The left arm of a wafer robot is turned in vacuum by a shaft that runs inside the right arm's hollow one; it passes on 8 N·m, at peak 24 N·m, and twelve are needed a year. Heights are from the hub floor's underside: two thin 6804 bearings (20 x 32 x 7 mm, inner rings 23.8 mm across), whose play must not be pressed out, sit at 81 to 88 and -80 to -73 mm, and a rotor hub of 18 mm bore grips the shaft from -145 to -80 mm and lands on the lower inner ring. The right arm lies between 88 and 104 mm and leaves a 33 mm hole, and the left arm is fixed at 108 mm by three M4 screws on a 22 mm circle.

A solid bar of 316L, turned against the tailstock, suits a long slender shaft that stays bare in vacuum. The narrowest part is the 18 mm seat of the rotor hub, where the peak torque gives 16 x 24,000 / (π x 18.02³) = 21 MPa. That seat is 0.02 mm over the hub's bore, for a press fit.

The bearing journal is 19.98 mm, a slip fit. The rings are bonded on, since a press fit would stretch them and use up their play. The journal ends 1 mm inside the lower bearing, so the rotor hub lands on the ring and not on the shaft's step.

At the top, a collar of 23.4 mm rests on the upper inner ring without touching the outer one. Above it the head widens to 31 mm, which holds the three M4 threads and two dowel holes and still turns in the right arm's hole with 1 mm all round.

The three screws alone would not hold the left arm at the peak torque. Stainless M4 screws clamp with about 2.8 kN each, which at a friction of 0.15 carries 3 x 2,800 x 0.15 x 0.011 = 14 N·m: enough for 8 N·m, but 10 short of 24, so the arm could slip round in its clearance holes. The head therefore has two reamed holes for 4 mm dowel pins, 8 mm deep, on the same 22 mm circle and midway between threads. The pins stand 19 mm apart and take the whole peak at 24,000 / 19 = 1,260 N each, or 100 MPa in shear; a flat along each lets the air out of its hole. They are 16 mm long and pressed into the head, and the left arm's designer is asked for two matching 4 mm holes, reamed right through the arm for a slip fit.

CAD program (CadQuery, mm):

```python
"""Inner shaft."""

import cadquery as cq

M4 = (4, 0.7)  # a thread is (diameter, pitch)
B6804 = (20, 23.8, 32, 7)
THIN_SHAFT_FIT = -0.02
RIGHT_ARM_Z = 88
LEFT_ARM_Z = 108
MOTOR_Z = (-78, -145)
INNER_PCD = 22
DOWEL_D, DOWEL_DEPTH = 4, 8
SHAFT_END = -80
HUB_SEAT = 18

journal, seat = (B6804[0] + THIN_SHAFT_FIT) / 2, HUB_SEAT / 2 + 0.01

# A profile of (radius, z) turned about z, with its chamfers drawn in.
shaft = (
    cq.Workplane("XZ")
    .polyline([
        (0, MOTOR_Z[1]),
        (seat - 1, MOTOR_Z[1]),
        (seat, MOTOR_Z[1] + 1),
        (seat, SHAFT_END + 1),
        (journal - 0.5, SHAFT_END + 1),
        (journal, SHAFT_END + 1.5),
        (journal, RIGHT_ARM_Z),
        (11.7, RIGHT_ARM_Z),
        (11.7, RIGHT_ARM_Z + 2),
        (15.5, RIGHT_ARM_Z + 2),
        (15.5, LEFT_ARM_Z - 0.5),
        (15.5 - 0.5, LEFT_ARM_Z),
        (0, LEFT_ARM_Z),
    ])
    .close()
    .revolve(360, (0, 0), (0, 1))
)

# Tapped holes; the core hole goes two pitches deeper than the thread.
# Midway between them, two reamed holes for the dowel pins that turn the left arm.
d, pitch = M4
result = (
    shaft.copyWorkplane(cq.Workplane("XY", origin=(0, 0, LEFT_ARM_Z)))
    .polarArray(INNER_PCD / 2, 60, 360, 3)
    .hole(d, 10)
    .polarArray(INNER_PCD / 2, 60, 360, 3)
    .hole(d - pitch, 10 + 2 * pitch)
    .polarArray(INNER_PCD / 2, 0, 120, 2)
    .hole(DOWEL_D, DOWEL_DEPTH)
)
```
